At the front of a slope mower a deflector pushes branches aside. This arm carries its right half; 200 a year. The datum is the upper of two M12 threads in a chassis lug; the second lies 52 mm below. The arm lies flat against the lug's outer face.

It must hold:
- a 40 mm square tube across the machine, its rear face 101 mm ahead and its axis 167 mm above the datum;
- the lip of a folded plate, sloping from 28 ahead and 70 above to 16 ahead and 39 above;
- a 14 mm cross rod, 37 behind and 46 above.

A chassis tube begins 30 mm behind the datum and reaches 28 mm above it; the arm must clear it. A push on the front tube's outer end brings 3.6 kN on this arm, rearward at the tube's height. Mud, rain and knocks are normal.

The push bends the arm in its own plane, so an upright plate is the right shape. The narrow place is the neck between the deflector plate and the chassis tube. About 22 mm above the upper bolt the web is 43.7 mm wide and the moment is 3.6 x 145 = 522 N m. With 5 mm of plate the section modulus is 1,590 mm³, which gives 328 MPa. That rules out S235; S355 holds, with 8 per cent to spare.

A thin plate would also buckle sideways along its long upper edge. I fold a 30 mm flange inward there, with an 8 mm inside radius. The web passes 6 mm ahead of the chassis tube and 2 mm over it, and so reaches back to the cross rod.

Laser cutting gives the upright edge for the tube and the slanted one for the plate lip at no extra cost. The arm is welded into the deflector and coated with it; two 12.5 mm holes take the bolts.

CAD program (CadQuery, mm):

```python
"""Deflector arm right, drawn where it lies on the mower: x runs rearward, y to the right and z up.
The datum, the upper thread at the lug's outer face, is at (-575, 305, 212)."""

import math
import cadquery as cq

SLEEVE_BORE = 12.5
FRAME_TOP = 240
TUBE_W = 40
CROSS_X = 525
BEAM_SIZE = 40
ARM_Y = 310
ARM_T = 5
ARM_FLANGE = 30
ARM_BEND_R = 8
DEFLECTOR_T = 4
DEFLECTOR_PROFILE = [(-720, 394), (-720, 355), (-610, 290), (-595, 250)]
DEFLECTOR_BEAM = (-696, 379)
DEFLECTOR_BOLTS = [(-575, 212), (-575, 160)]
DEFLECTOR_NECK = 48
ARM_HOLE, ARM_HOLE_D = (-660, 377), 8

beam, tube = DEFLECTOR_BEAM[0] + BEAM_SIZE / 2, -CROSS_X - TUBE_W / 2 - 6
knee, heel = (cq.Vector(*p) for p in DEFLECTOR_PROFILE[2:])
way = (heel - knee).normalized()
upper, lower = ((p + cq.Vector(-way.y, way.x) * DEFLECTOR_T).toTuple()[:2] for p in (knee + way * 10, heel))  # the plate's lip lies here
neck, back = (beam + 28, DEFLECTOR_BEAM[1] + 12), (-CROSS_X + 14, FRAME_TOP + 6)

# The web, from its outer face inward
web = cq.Workplane("XZ", origin=(0, ARM_Y, 0))
arm = (
    web.polyline([
        (beam, DEFLECTOR_BEAM[1] + 14),
        (beam, DEFLECTOR_BEAM[1] - 14),
        (beam + 14, DEFLECTOR_BEAM[1] - 16),
        (knee.x + 8, knee.y + 4),
        upper,
        lower,
        (tube - DEFLECTOR_NECK, DEFLECTOR_BOLTS[0][1]),
        (tube - DEFLECTOR_NECK, DEFLECTOR_BOLTS[1][1] - 20),
        (tube, DEFLECTOR_BOLTS[1][1] - 20),
        (tube, FRAME_TOP + 2),
        (back[0] - 4, FRAME_TOP + 2),
        back,
        neck,
    ])
    .close()
    .extrude(ARM_T)
    .edges("|Y").edges("<Z").fillet(14)
    .edges(cq.selectors.NearestToPointSelector((tube, ARM_Y - ARM_T / 2, FRAME_TOP + 2))).fillet(8)
)

# The bend and its flange: a section at the neck, x away from the web and y inward, run along the edge to the back
dx, dz = back[0] - neck[0], back[1] - neck[1]
section = cq.Plane(origin=(neck[0], ARM_Y, neck[1]), xDir=(-dz, 0, dx), normal=(dx, 0, dz))
outer_r = ARM_BEND_R + ARM_T
c45 = math.sqrt(0.5)
flange = (
    cq.Workplane(section)
    .moveTo(0, 0)
    .threePointArc((outer_r * c45, outer_r * (1 - c45)), (outer_r, outer_r))
    .lineTo(outer_r, ARM_FLANGE)
    .lineTo(ARM_BEND_R, ARM_FLANGE)
    .lineTo(ARM_BEND_R, outer_r)
    .threePointArc((ARM_BEND_R * c45, outer_r - ARM_BEND_R * c45), (0, ARM_T))
    .close()
    .extrude(math.dist(back, neck))
)
arm = arm.union(flange)

# Round holes through the web
arm = arm.cut(web.pushPoints(DEFLECTOR_BOLTS).circle(SLEEVE_BORE / 2).extrude(ARM_T))
arm = arm.cut(web.pushPoints([ARM_HOLE]).circle(ARM_HOLE_D / 2).extrude(ARM_T))

result = arm
```
